This piece hangs a 23 kg instrument head from a robot's wrist and lets it pitch from level to 90° down. Datum: pitch axis = y, x back, z up with the head level.

- Between the cheeks: a joint housing 126 mm wide. Below the axis it is round, radius 63; above, it is a square block that reaches 63 mm up, forward and back, with its corners 89 mm off the axis. At full pitch the block lies behind the axis.
- At y = +64: the reducer's output face, twelve M4 threads on a 57 mm circle, and a 36 mm centring plug through the cheek.
- At the −y side: a 16 mm pivot pin. Both pins' caps seat at y = ±90, and their locking grooves lie at ±73.
- Above the housing, from 83 mm off the axis, is a flange 174 mm across; towards the housing it tapers to 134 mm, at 63 mm off the axis. At full pitch it lies behind the axis.
- Below: the head's flat top at z = −120, with four M8 screws from underneath at x −50 and 44, y ±28.

The drive's peak is 157 N m. 40 needed yearly.

Both pivot bores must lie on one line, so the fork is one piece, milled from an aluminium block, and the bores are finished together from one side.

The cheeks stand at y ±64, 1 mm clear of the housing, and are 26 mm thick up to the pins' caps. All torque enters through the far cheek: 157/(12 × 0.0285) = 459 N on each M4 screw. Their heads sink into the cheek and leave a 6 mm floor under them.

The base is 48 mm thick, with room for M8 threads 18 mm deep. Behind x = 50 it drops to 20 mm, because at full pitch the flange swings 87 mm below the axis there. The floor at −100 clears it by 13 mm. The cheeks' back edges slope for the same reason.

An M4 set screw in each cheek enters its pin's groove. The cheeks' outer edges have an 8 mm radius.

CAD program (FreeCAD, mm):

```python
"""Fork. About the pitch axis; x runs back."""

import math
import FreeCAD as App
import Part
from FreeCAD import Vector

CHEEK_IN = 64
CHEEK_OUT = 90
FORK_EDGE = 8
SIZE_25 = {"shaft": 35, "outputs": (12, 28.5)}  # outputs: count and radius
OUTPUT_FLOOR = 6
FORK_BASE = -120
Y, Z = Vector(0, 1, 0), Vector(0, 0, 1)
PITCHES = {2: 0.4, 2.5: 0.45, 3: 0.5, 4: 0.7, 5: 0.8, 6: 1, 8: 1.25, 10: 1.5, 12: 1.75, 16: 2}
CLEARANCE = {2: 2.4, 2.5: 2.9, 3: 3.4, 4: 4.5, 5: 5.5, 6: 6.6, 8: 9, 10: 11}


def sin(angle):
    return math.sin(math.radians(angle))


def cos(angle):
    return math.cos(math.radians(angle))


def grid(xs, ys, z, way=Z):
    return [(Vector(x, y, z), way) for x in xs for y in ys]


def rod(d, z0, z1, places):
    """Cylinders along the way of each place, a point and a unit vector."""
    return [Part.makeCylinder(d / 2, z1 - z0, point + way * z0, way) for point, way in places]


def holes(d, depth, places):
    return rod(d, -depth, 0, places)


def tapped(m, depth, places):
    """Blind threads, with the tap drill two pitches deeper."""
    drill = round((m - PITCHES[m]) * 20) / 20
    return holes(m, depth, places) + holes(drill, depth + 2 * PITCHES[m], places)


def counterbored(m, depth, sunk, places):
    """Holes under the seats of socket screws, with room for the heads above them."""
    head = {2.5: 5, 3: 6, 4: 8, 5: 9.5, 6: 11, 8: 15}[m]
    return holes(CLEARANCE[m], depth, places) + rod(head, 0, sunk, places)


count, radius = SIZE_25["outputs"]
OUTPUT_BOLTS = [
    (Vector(radius * cos(360 * k / count), CHEEK_IN + OUTPUT_FLOOR, radius * sin(360 * k / count)), Y)
    for k in range(count)
]
CHEEK_R = 42
PIVOT_D = 16
PILOT_D = SIZE_25["shaft"] + 1
PIN_GROOVE = 17
PIN_SCREW_ANGLE = 15
PIN_SEATS = [((Vector(0, side * CHEEK_OUT, 0), Y * side), d) for side, d in ((-1, PIVOT_D), (1, PILOT_D))]  # near and far
PIN_SCREW_WAY = Vector(cos(PIN_SCREW_ANGLE), 0, sin(PIN_SCREW_ANGLE))
PIN_SCREWS = [
    (Vector(0, side * (CHEEK_OUT - PIN_GROOVE), 0) + PIN_SCREW_WAY * (d / 2 + 10), PIN_SCREW_WAY)
    for side, d in ((-1, PIVOT_D), (1, PILOT_D))
]  # where their threads begin
CORE_BOLTS = grid((-50, 44), (-28, 28), FORK_BASE, Z * -1)

# side profile, with the crown about the pitch axis
back = Vector(CHEEK_R * cos(25), -CHEEK_OUT, CHEEK_R * sin(25))
front = Vector(-CHEEK_R * cos(15), -CHEEK_OUT, CHEEK_R * sin(15))
crown = Part.Arc(back, Vector(0, -CHEEK_OUT, CHEEK_R), front).toShape()
sides = Part.makePolygon([
    front,
    Vector(-80, -CHEEK_OUT, FORK_BASE + 14),
    Vector(-80, -CHEEK_OUT, FORK_BASE),
    Vector(92, -CHEEK_OUT, FORK_BASE),
    Vector(92, -CHEEK_OUT, FORK_BASE + 14),
    back,
])
fork = Part.Face(Part.Wire(sides.Edges + [crown])).extrude(Vector(0, 2 * CHEEK_OUT, 0))
fork = fork.makeFillet(FORK_EDGE, [e for e in fork.Edges if abs(e.CenterOfMass.y) > CHEEK_OUT - 0.01])

# room between the cheeks, deeper at the back
for start, floor in ((-100, -72), (50, -100)):
    room = Part.makeBox(100 - start, 2 * CHEEK_IN, 50 - floor, Vector(start, -CHEEK_IN, floor))
    corners = [
        e for e in room.Edges
        if abs(e.CenterOfMass.z - floor) < 0.01 and abs(e.CenterOfMass.y) > CHEEK_IN - 0.01
    ]
    fork = fork.cut(room.makeFillet(10, corners))
fork = fork.removeSplitter()

cuts = counterbored(4, OUTPUT_FLOOR, CHEEK_OUT, OUTPUT_BOLTS)
for place, d in PIN_SEATS:  # bored in line, H7
    cuts += holes(d, CHEEK_OUT - CHEEK_IN, [place])
cuts += holes(4, 11, PIN_SCREWS)
cuts += rod(CLEARANCE[4], 0, CHEEK_R, PIN_SCREWS)
cuts += tapped(8, 18, CORE_BOLTS)
for tool in cuts:
    fork = fork.cut(tool)

result = fork.removeSplitter()
Part.show(result)
```
